The motor and brake behind a robot's vertical slide stand open to hands and oil, and must be covered. 600 a year. Heights are from the motor's axis, depths from the housing's rear face.

- Motor with brake: 56.4 mm square, 114 mm deep.
- Housing: 90 mm wide. Each side has M3 threads 3 mm in front of the rear face, at -20 and +40.
- A cable chain, 40 mm wide and centred 57 mm deep, enters from the right between +35 and +55.
- The chain's lower run passes beneath, with its top at -39.
- Three 4 mm air tubes leave upward, 17 mm left of the middle and 54 mm deep.
- The leads plug into the top of the motor and brake, and need room above them, up to +51.
- The cover goes on from the rear, before the chain is snapped onto its end link.

One sheet of 1.5 mm DC01 makes the rear, roof and both sides; it is painted, since it is in view. Inside it is 90 mm wide, to fit over the housing, and 120 mm deep, 6 mm more than the brake needs. It ends at -33, which covers the motor and stays 6 mm above the chain's lower run. The open bottom lets air reach the motor.

A plain box would have both sides on the rear wall and close into a deep channel that is hard to bend. Here the right side hangs on the rear wall and the left side on the roof. Both sides are bent first, then the roof between them.

The right side has a notch 46 mm wide, 3 mm more than the chain on each side, and open at the top edge. A 20 mm hole in the roof takes a grommet for the tubes. Four M3 screws enter from the sides.

CAD program (CadQuery, mm):

```python
"""Head cover. Over the Z motor and its brake; the chain enters by the notch in its right side. The left side hangs from the roof, so that no bend closes a deep channel.
Drawn with x from the housing's middle, y to the rear and z up from the bench: the housing's rear face is at y = 372, the motor's axis at z = 640."""

import cadquery as cq

CLEARANCE = {3: 3.4, 4: 4.5, 5: 5.5, 6: 6.6}
PLAY = 0.5
BEAM_Y = 404
BED_BACK = -28
BED_FLOOR = -22
WING_TOP = 32
HEAD_X = -143
Z_BACK = BEAM_Y - WING_TOP
Z_HALF = 45
HEAD_T, HEAD_REAR, HEAD_Z, HEAD_SCREW_Z = 1.5, 492, (607, 699), (620, 680)  # Z motor cover
HEAD_GROMMET, GROMMET_HOLE = (-160, 426), 20
X_CHAIN = dict(name="X", w=40, h=20, side=5, bar=2.5, lift=1, bend=45, links=24, origin=(-104, 429, 591), way=(1, 0, 0), end=-6, rise=94)
SHELF_Z = X_CHAIN["origin"][2] + X_CHAIN["rise"] - X_CHAIN["h"] / 2 - X_CHAIN["lift"]


def block(x, y, z):
    """A box between three pairs of limits."""
    return cq.Workplane(origin=(x[0], y[0], z[0])).box(x[1] - x[0], y[1] - y[0], z[1] - z[0], centered=False)


def bent(plane, corners, thickness, length):
    """Sheet that follows the corners with its middle, bent at an inside radius of one thickness."""
    start, corner, end = [cq.Vector(*p) for p in corners]
    u, v = (start - corner).normalized(), (end - corner).normalized()
    half, bend = thickness / 2, 1.5 * thickness

    def at(point, along_u, along_v):
        return (point + u * along_u + v * along_v).toTuple()[:2]

    return (
        plane.moveTo(*at(start, 0, -half))
        .lineTo(*at(corner, bend, -half))
        .tangentArcPoint(at(corner, -half, bend), relative=False)
        .lineTo(*at(end, -half, 0))
        .lineTo(*at(end, half, 0))
        .lineTo(*at(corner, half, bend))
        .tangentArcPoint(at(corner, bend, half), relative=False)
        .lineTo(*at(start, 0, half))
        .close()
        .extrude(length)
    )


HEAD_SCREW_C = (BED_BACK + BED_FLOOR) / 2

t, x, rear, (low, high) = HEAD_T, Z_HALF + HEAD_T / 2, HEAD_REAR + HEAD_T / 2, HEAD_Z
screw_y, chain_y, roof = Z_BACK + BED_BACK - HEAD_SCREW_C, X_CHAIN["origin"][1], high + t / 2

back = bent(cq.Workplane("XY").workplane(offset=low), [(PLAY - Z_HALF, rear), (x, rear), (x, screw_y - 6)], t, high - low - 2 * t)
top = bent(cq.Workplane("YZ").workplane(offset=2 * t - Z_HALF), [(rear, low), (rear, roof), (Z_BACK + PLAY, roof)], t, 2 * Z_HALF - 4 * t)
left = bent(cq.Workplane("XZ").workplane(offset=2 * t - HEAD_REAR), [(0, roof), (-x, roof), (-x, low)], t, HEAD_REAR - 2 * t - Z_BACK - PLAY)
flange = block((-Z_HALF - t, -Z_HALF), (screw_y - 6, HEAD_REAR - PLAY), (low, high - 2 * t))

notch = (
    cq.Workplane("YZ", origin=(Z_HALF, chain_y, high))
    .rect(X_CHAIN["w"] + 6, 2 * (high - SHELF_Z + 5))
    .extrude(t)
    .edges("|X")
    .fillet(3)
)
grommet = cq.Workplane("XY", origin=(HEAD_GROMMET[0] - HEAD_X, HEAD_GROMMET[1], high)).circle(GROMMET_HOLE / 2).extrude(t)
screws = (
    cq.Workplane("YZ")
    .pushPoints([(screw_y, z) for z in HEAD_SCREW_Z])
    .circle(CLEARANCE[3] / 2)
    .extrude(Z_HALF + t, both=True)
)

cover = back.union(top).union(left).union(flange).cut(notch).cut(grommet).cut(screws)

result = cover
```
